Two air hoses climb past the front of a turning belt pulley. A small cover must keep them off it. Datum: midway between two M3 threads, 18 mm apart, in the front edge of an 8 mm cap plate; x to the right, z up.

- Pulley axis: 46 mm below and 20 mm behind the datum; radius over the belt 24.7 mm; it spans x = -13 to 9
- Hoses: 6 mm across, at x = -17 and -8, their axes 9 to 14 mm in front of the cap's edge; the second also comes up at x = -17, and crosses over between 54 and 21 mm below the datum
- A fixed wall stands at x = -21.5 and beyond
- Another cover guards the belt from 38 mm below the datum downwards; its front wall stands 20.5 mm in front of the cap's edge, and the hoses come up inside it
- The stage rises and falls at 0.6 m/s; the hoses here move with it
- 200 a year

A flat plate, with a hose tie below it, is enough. It is screwed to the cap's edge and hangs down between hoses and belt. It measures 45 x 35 mm and covers the pulley's width with 8 mm to spare on the left and 15 mm on the right. On the left it stops 0.5 mm short of the fixed wall.

The lower edge is the tight one. The belt bulges forward as it comes round, and reaches the plane of the plate about 31.5 mm below the screws. The plate ends at 30 mm, where the belt is still 1.2 mm behind it, and 0.9 mm away at the nearest. An 8 mm gap to the lower cover stays open, and that cover stands in front of the hoses, not behind them. So for about 20 mm below the plate neither of them keeps the crossing hose off the pulley's left end, and the plate isn't enough without a tie. The fixed wall has a 4.5 mm hole for one, 9 mm in front of the cap's edge, but only 4 mm below the datum, where the hose has already crossed. The wall's designer is asked to move this hole down by 30 mm, to 34 mm below the datum. There a tie 2.5 mm wide goes round both hoses and the wall's front edge, through the open gap, with over 2 mm to spare above and below. It holds the hoses side by side against the wall, left of the pulley, so that the second one crosses over only above the tie, in front of the plate.

It is laser-cut from 1.5 mm 5052-H32, tumbled and powder-coated. At about 6 g the choice of metal hardly matters for weight. The two holes are 3.4 mm, and the corners have a 2 mm radius so that they don't cut the hoses.

The model, in build123d:

```python
"""Pulley cover. Hangs from the stage's cap, between the lift hoses and the upper pulley.

The datum midway between the two threads lies at x = -30, y = -20, z = 4; y runs to the back.
"""

from build123d import *

RIGHT = (1, 0, 0)
BACK = (0, 1, 0)
FRONT = (0, -1, 0)
UP = (0, 0, 1)
CLEAR = {3: 3.4, 4: 4.5, 5: 5.5, 6: 6.6, 8: 9, 10: 10.5}
SHEET = 1.5
STAGE_CAP_T = 8
CAP_FRONT = -20
PULLEY_COVER_HOLES = [(x, CAP_FRONT, STAGE_CAP_T / 2) for x in (-39, -21)]
COVER_X = -53


def facing(point, way, x=None):
    """The place at a point whose z points along way."""
    return Plane(Vector(point), x_dir=x, z_dir=way).location


def rounds(points, way, d, length, mode=Mode.ADD):
    with Locations(*[facing(point, way) for point in points]):
        Cylinder(d / 2, length, align=(Align.CENTER, Align.CENTER, Align.MIN), mode=mode)


def outline(corners, plane=Plane.XY):
    """A polygon on a plane; a corner's third number is its radius."""
    with BuildSketch() as sketch:
        area = sum(a[0] * b[1] - a[1] * b[0] for a, b in zip(corners, corners[1:] + corners[:1]))
        Polygon(*[c[:2] for c in (corners if area > 0 else corners[::-1])], align=None)
        for u, v, radius in (c for c in corners if len(c) == 3):
            fillet(sketch.vertices().sort_by_distance((u, v, 0))[0], radius)
    return plane * sketch.sketch


def oblong(u0, u1, v0, v1, radius=None):
    return [(u, v, radius) if radius else (u, v) for u, v in ((u0, v0), (u1, v0), (u1, v1), (u0, v1))]


def prism(corners, axis, start, end, mode=Mode.ADD):
    """An outline drawn along x (corners are y, z), y (x, z) or z (x, y)."""
    plane, way = {"x": (Plane.YZ.offset(start), RIGHT), "y": (Plane.XZ.offset(-start), BACK), "z": (Plane.XY.offset(start), UP)}[axis]
    extrude(outline(corners, plane), end - start, dir=way, mode=mode)


def pierce(points, way, d, depth):
    """Holes that are cut with the outline."""
    rounds(points, way, d, depth, Mode.SUBTRACT)


with BuildPart() as p:
    prism(oblong(COVER_X + 2, -6, -26, STAGE_CAP_T + 1, 2), "y", CAP_FRONT - SHEET, CAP_FRONT)
    pierce(PULLEY_COVER_HOLES, FRONT, CLEAR[3], SHEET)

result = p.part
```
